The collar turns the sleeve that throws a rotary table's worm out of mesh. It also carries the fixed scale against which the crank's dial is read. Distances run outward from the shoulder where it sits.

- Sleeve nose: 24.96 mm diameter, 9 mm long.
- Beyond the nose, a washer 24 mm across and the start of a nut 24.3 mm over its corners turn inside the collar.
- Dial: 54 mm diameter, starting at 13.2 mm, with 120 lines of 2 minutes each. Readings must divide to 15 seconds or finer.
- The scale faces straight up with the worm in mesh.
- Hand lever: M5 thread and a 6.5 mm body whose shoulder sits 26 mm from the axis. In mesh it points 25° above horizontal.
- The lever takes a push of 50 N, 42 mm from the axis.
- The collar's angle on the sleeve is set at assembly.

Two minutes divided by twelve is 10 seconds, inside the 15 asked for. The collar therefore has 13 lines at 2.75°. Their 12 spaces cover 33°, the same as 11 dial spaces of 3°. The lines run to the edge next to the dial, and both pieces are 54 mm across so that they read flush.

With the lever 25° above horizontal, the scale is centred 65° further round and so faces up.

The 25 mm bore fits the nose and also clears the nut beyond it by about 0.35 mm a side. At 13 mm long the collar stops 0.2 mm short of the dial. An M4 set screw 5 mm from the shoulder bears on the nose and lets the fitter set the angle. The lever's hole has a 7 mm spot face at 26 mm radius, which gives its shoulder a flat seat.

The collar is turned from free-cutting steel, engraved and satin chromed.

The model, in CadQuery:

```python
"""Vernier collar. The lever's hole lies on +x."""

from math import cos, radians, sin, tan
import cadquery as cq

TICK_ANGLE = 60
FINE_TICK_DEEP = 0.1
NOSE_D = 25
DIAL_D = 54
COLLAR_L = 13
COLLAR_SCREW_Z = 5
COLLAR_SCREW_ANGLE = 102
LEVER_ANGLE = 25
LEVER_Z = 8
LEVER_SEAT_R = 26
LEVER_SPOT_D = 7
VERNIER_STEP, VERNIER_TICKS = 2.75, (4, 2.5, 2.5, 3.2, 2.5, 2.5, 4, 2.5, 2.5, 3.2, 2.5, 2.5, 4)  # 10 seconds each


def radial(angle, r, z):
    """A place on a round face, with z pointing outward."""
    x, y = cos(radians(angle)), sin(radians(angle))
    return cq.Workplane(cq.Plane(origin=(r * x, r * y, z), xDir=(0, 0, -1), normal=(x, y, 0)))


def ticks(r, deep, start, step, lengths):
    """Scale marks along a round face, rising from z = 0."""
    half = 2 * deep * tan(radians(TICK_ANGLE / 2))
    vee = [(r - deep, 0), (r + deep, -half), (r + deep, half)]
    marks = cq.Workplane("XY")
    for k, length in enumerate(lengths):
        mark = cq.Workplane("XY").polyline(vee).close().extrude(length)
        marks.add(mark.rotate((0, 0, 0), (0, 0, 1), start + k * step))
    return marks


VERNIER_START = 90 - LEVER_ANGLE - 6 * VERNIER_STEP

collar = (
    cq.Workplane("XZ")
    .polyline([
        (NOSE_D / 2, 0.5),
        (NOSE_D / 2 + 0.5, 0),
        (DIAL_D / 2 - 2, 0),
        (DIAL_D / 2, 2),
        (DIAL_D / 2, COLLAR_L),
        (NOSE_D / 2 + 0.5, COLLAR_L),
        (NOSE_D / 2, COLLAR_L - 0.5),
    ])
    .close()
    .revolve(360, (0, 0, 0), (0, 1, 0))
)
collar = (
    collar
    .copyWorkplane(radial(COLLAR_SCREW_ANGLE, DIAL_D / 2, COLLAR_SCREW_Z))
    .hole(4, DIAL_D / 3)
    .copyWorkplane(radial(0, DIAL_D / 2, LEVER_Z))
    .cboreHole(5, LEVER_SPOT_D, DIAL_D / 2 - LEVER_SEAT_R, DIAL_D / 3)
)
vernier = (
    ticks(DIAL_D / 2, FINE_TICK_DEEP, -VERNIER_START, -VERNIER_STEP, VERNIER_TICKS)
    .rotate((0, 0, 0), (1, 0, 0), 180)
    .translate((0, 0, COLLAR_L))
)

result = collar.cut(vernier)
```
